This spring shuts the jaws of a welding ground clamp and gives way when the handles are squeezed. Positions are from the pivot axis, with the clamp shut and its jaws up.

- Torque on each lever: about 3,200 N·mm shut, and no more than 10,500 N·mm after a further 39° of opening.
- It sits on a 6 mm pin between ears 30 mm apart, and within 13 mm of the axis, as a cable and a braid pass close by.
- It pushes the handles apart on their inner faces, 35 mm to each side and 58 mm below the axis. There the faces lean outward 8° from the vertical going down; fully open, they lean 11.5° the other way.
- The narrower face is flat for only 5.5 mm each side of the mid-plane.
- Outdoor use. 50,000 a year.

A torsion spring round the pin puts only its two legs between the handles. It is 3.8 mm music wire, formed in one run, then zinc plated and baked against hydrogen.

The mean diameter is 19.2 mm, so the coil reaches 11.5 mm from the axis. Its 6.4 turns give 86 N·mm per degree, with a third of each leg counted. Wound up 37.5° at rest, it gives 3,225 N·mm shut and 6,580 N·mm open. The stress is then 32 × 6,580 / (π × 3.8³) = 1,220 MPa, or about 1,430 MPa at the inside of the coil. Music wire this thick has a strength of about 1,750 MPa, and a torsion spring that is seldom worked may take 70% of that by the first sum, or 1,225 MPa. So it just holds, where a softer spring wire would take a set. How many full openings it lasts is still to be tested.

The coil is 28.3 mm long shut and grows 0.4 mm as it winds up, which still clears the ears. The legs leave it 12.3 mm off the mid-plane and are set in to 3.5 mm, so that their 10 mm feet bear on the flat. Friction at the feet holds them, as 11.5° needs only 0.2.

The part in CadQuery (millimetres):

```python
"""Spring, drawn as it sits in the shut clamp, wound up 37.5°: make it with its legs 37.5° further apart.

The pivot axis is z, and the jaws are toward +y.
"""

import math

import cadquery as cq

SHEET = 1.5
JAW_SLOPE = 10  # of each back to the centre line, when shut
PIVOT_Z = 30
KNEE_X = -26
KNEE_R, KNEE_ANGLE = 50, 10.5
SWEEP_R = 190
SWEEP_CENTRE = cq.Vector(KNEE_X, 0, KNEE_R) - cq.Vector(
    math.sin(math.radians(KNEE_ANGLE)), 0, math.cos(math.radians(KNEE_ANGLE))
) * (KNEE_R + SWEEP_R)
WIRE, LEG_ANGLE = 3.8, 23  # with this coil: 50 N between the shut contacts, 60 N at the squeezed handle ends
COIL_R = 9.6
COIL_PITCH = 3.85
FULL_TURNS = 6
SET_AT, FOOT_Z, FOOT_ANGLE, FOOT_L, WIRE_BEND_R = 12, 3.5, 8, 10, 8  # legs set in to bear on the flat of the back, one each side of the cable
COIL_ANGLE = 360 * FULL_TURNS + 180 - 2 * LEG_ANGLE
COIL_L = COIL_PITCH * COIL_ANGLE / 360
HALF_TURN = cq.Location((0, 0, 0), (0, 0, 1), 180)
LEFT = cq.Location((0, 0, 0), (0, 1, 0), 90 + JAW_SLOPE) * HALF_TURN * cq.Location((0, 0, -PIVOT_Z))
RIGHT = HALF_TURN * LEFT
ACROSS = cq.Location((0, 0, 0), (1, 0, 0), 90)  # z toward the viewer


def spot(place, point):
    return cq.Vector(*(place * cq.Location(point)).toTuple()[0])


def directions(angle):
    """Outward and downward directions, turned by the angle about z."""
    c, s = math.cos(math.radians(angle)), math.sin(math.radians(angle))
    return cq.Vector(c, s, 0), cq.Vector(s, -c, 0)


def spring_leg():
    """Corners of the right leg: where it leaves the coil, its set, its ankle and its tip. The foot lies on the handle's back."""
    out, down = directions(LEG_ANGLE)
    press, foot = directions(FOOT_ANGLE)
    centre = spot(ACROSS.inverse * RIGHT, SWEEP_CENTRE)
    start = out * COIL_R + cq.Vector(0, 0, COIL_L / 2)
    length = ((centre - start).dot(press) - (SWEEP_R + SHEET + WIRE / 2)) / down.dot(press)
    ankle = out * COIL_R + down * length + cq.Vector(0, 0, FOOT_Z)
    return [start, start + down * SET_AT, ankle, ankle + foot * FOOT_L]


def wire_along(path, frenet=False):
    """Round wire swept along the path."""
    plane = cq.Plane(origin=path.startPoint(), normal=path.tangentAt(0))
    return cq.Workplane(plane).circle(WIRE / 2).sweep(cq.Workplane(obj=path), isFrenet=frenet)


start, *corners = spring_leg()
coil = cq.Wire.makeHelix(COIL_PITCH, COIL_L, COIL_R, lefthand=True).moved(
    cq.Location((0, 0, -COIL_L / 2), (0, 0, 1), 180 - LEG_ANGLE)
)
leg = cq.Wire.makePolygon([start, start + coil.tangentAt(1), *corners]).fillet(WIRE_BEND_R)

# close wound: the hair gaps between the turns are drawn shut
sleeve = (
    cq.Workplane("XY", origin=(0, 0, -COIL_L / 2))
    .circle(COIL_R + WIRE / 4)
    .circle(COIL_R - WIRE / 4)
    .extrude(COIL_L)
)

result = (
    wire_along(coil, frenet=True)
    .union(wire_along(leg))
    .union(wire_along(leg.rotate(cq.Vector(0, 0, 0), cq.Vector(0, 1, 0), 180)))
    .union(sleeve)
)
```
